- Endless track for one side of a pool-cleaning robot. It grips the floor and also links the drive pulley to two roller wheels.
- Datum: the pulley's axis; all wheels lie in one plane.
- Pulley: 24 grooves, rim radius 28.56 mm. Roller wheels: 28 grooves, rim radius 33.65 mm, at ±183 along and 66 below. Grooves are 2.8 mm deep, 4.6 mm wide at the rim and 3 mm at the bottom, less 0.5° of draft, and spaced 8 mm on a line 2 mm outside the rims.
- Plain guide wheels of radius 28 mm, at ±70 and level with the pulley, press on the track's outside.
- Wheel flanges and frame arms leave 25.5 mm of width.
- Brushes beside it reach 45 mm from the roller axes; track and brushes touch the floor together.
- Pull 82 N at 0.26 m/s, reversing. No tensioner.
- Pool water and sun; 60,000 a year.

With no tensioner, the track itself must be the spring. TPU of 90 Shore A, without a cord, does that: a 24 × 4 mm band at 25 MPa has 2,400 N of stiffness. Moulded 1.5 % short, it sits on its wheels at 36 N. The rated 82 N stretches the pulling run 3.4 % and can leave the returning run loose: that takes 11 to 17 of the 21 mm of slack that would lift the teeth out.

The path is about 1,031 mm along the middle of the band, close to 129 teeth at 8 mm. Teeth are 2.5 mm high and 3.7 mm wide at the root, so they enter the grooves with play. A lug stands over every third tooth, and 129 divides into 43 even spaces. Lugs 7.5 mm high bring the outside to 45.15 mm at the rollers, level with the brushes.

It is moulded as a closed loop, since a joint would be the weakest place. The mould parts round the middle of the width, so teeth and lugs draw sideways.

The model, in CadQuery:

```python
"""Track at its free length, 1.3 mm inside the line it takes on each wheel. x runs along, y up and z across the width; the pulley's axis lies at x = 0, y = 168."""

import math
from functools import cache
import cadquery as cq

AXLE_Y, AXLE_Z = 183, 102
PULLEY_Z, GUIDE_Y = 168, 70
TOOTH_PITCH, TOOTH_HEIGHT, TRACK_BAND = 8, 2.5, 4  # the pitch lies on the middle of the band, about which the track bends
PULLEY_TEETH, WHEEL_TEETH, TRACK_TEETH = 24, 28, 129
PULLEY_R, WHEEL_R = (n * TOOTH_PITCH / math.tau - TRACK_BAND / 2 for n in (PULLEY_TEETH, WHEEL_TEETH))
GUIDE_R = 28
TRACK_WIDTH = 24
LUG_HEIGHT = 7.5
TEETH_A_LUG = 3
TRACK_SUNK = 1.3
BACK_BEND = -(GUIDE_R + LUG_HEIGHT + TRACK_BAND)
TRACK_WHEELS = [(y, z, r - math.copysign(TRACK_SUNK, r)) for y, z, r in
                ((0, PULLEY_Z, PULLEY_R), (GUIDE_Y, PULLEY_Z, BACK_BEND), (AXLE_Y, AXLE_Z, WHEEL_R), (-AXLE_Y, AXLE_Z, WHEEL_R), (-GUIDE_Y, PULLEY_Z, BACK_BEND))]


@cache
def track_bends():
    """For each wheel: its centre, its radius, and the angles of the track's outward normal where it runs on and off."""
    leaves = []
    for (y0, z0, r0), (y1, z1, r1) in zip(TRACK_WHEELS, TRACK_WHEELS[1:] + TRACK_WHEELS[:1]):
        leaves.append(math.atan2(z1 - z0, y1 - y0) + math.acos((r0 - r1) / math.hypot(y1 - y0, z1 - z0)))
    return [(cq.Vector(y, z), r, on, on - math.copysign((on - off) * math.copysign(1, r) % math.tau, r)) for (y, z, r), on, off in zip(TRACK_WHEELS, leaves[-1:] + leaves, leaves)]


def normal(angle):
    return cq.Vector(math.cos(angle), math.sin(angle))


@cache
def track_teeth():
    """Root and outward angle of every tooth, evenly spaced along the middle of the band, starting on top of the pulley."""
    bends, runs = track_bends(), []
    for (centre, r, on, off), (following, r1, on1, _) in zip(bends, bends[1:] + bends[:1]):
        start = centre + normal(off) * r
        runs += [((on - off) * (r + TRACK_BAND / 2), centre, r, on), ((following + normal(on1) * r1 - start).Length, start, 0, off)]
    length = sum(run[0] for run in runs)
    teeth = []
    for k in range(TRACK_TEETH):
        s = (runs[0][0] / 2 + k * length / TRACK_TEETH) % length
        for span, point, r, angle in runs:
            if s <= span:
                bent = angle - s / (r + TRACK_BAND / 2)
                teeth.append((point + normal(bent) * r, bent) if r else (point + normal(angle - math.pi / 2) * s, angle))
                break
            s -= span
    return teeth


bends = track_bends()
loop = cq.Workplane("XY")
for lift in (TRACK_BAND, 0):
    centre, r, on, _ = bends[0]
    start = centre + normal(on) * (r + lift)
    loop = loop.moveTo(start.x, start.y)
    for (centre, r, on, off), (following, r1, on1, _) in zip(bends, bends[1:] + bends[:1]):
        middle, end = [centre + normal(a) * (r + lift) for a in ((on + off) / 2, off)]
        onward = following + normal(on1) * (r1 + lift)
        loop = loop.threePointArc(middle, end).lineTo(onward.x, onward.y)
    loop = loop.close()
band = loop.extrude(TRACK_WIDTH)

roots = [cq.Location(point, cq.Vector(0, 0, 1), math.degrees(angle) - 90) for point, angle in track_teeth()]
tooth = (
    cq.Workplane("XY")
    .polyline([(-2, 0.5), (-1.1, -TOOTH_HEIGHT), (1.1, -TOOTH_HEIGHT), (2, 0.5)])
    .close()
    .extrude(TRACK_WIDTH)
    .val()
)
lug = (
    cq.Workplane("XY")
    .polyline([(-2.4, TRACK_BAND - 0.6), (2.4, TRACK_BAND - 0.6), (3.4, TRACK_BAND + LUG_HEIGHT), (-3.4, TRACK_BAND + LUG_HEIGHT)])
    .close()
    .extrude(TRACK_WIDTH)
    .val()
)
teeth = cq.Workplane("XY").newObject([tooth.moved(root) for root in roots])
lugs = cq.Workplane("XY").newObject([lug.moved(root) for root in roots[::TEETH_A_LUG]])

result = band.union(teeth).union(lugs)
```
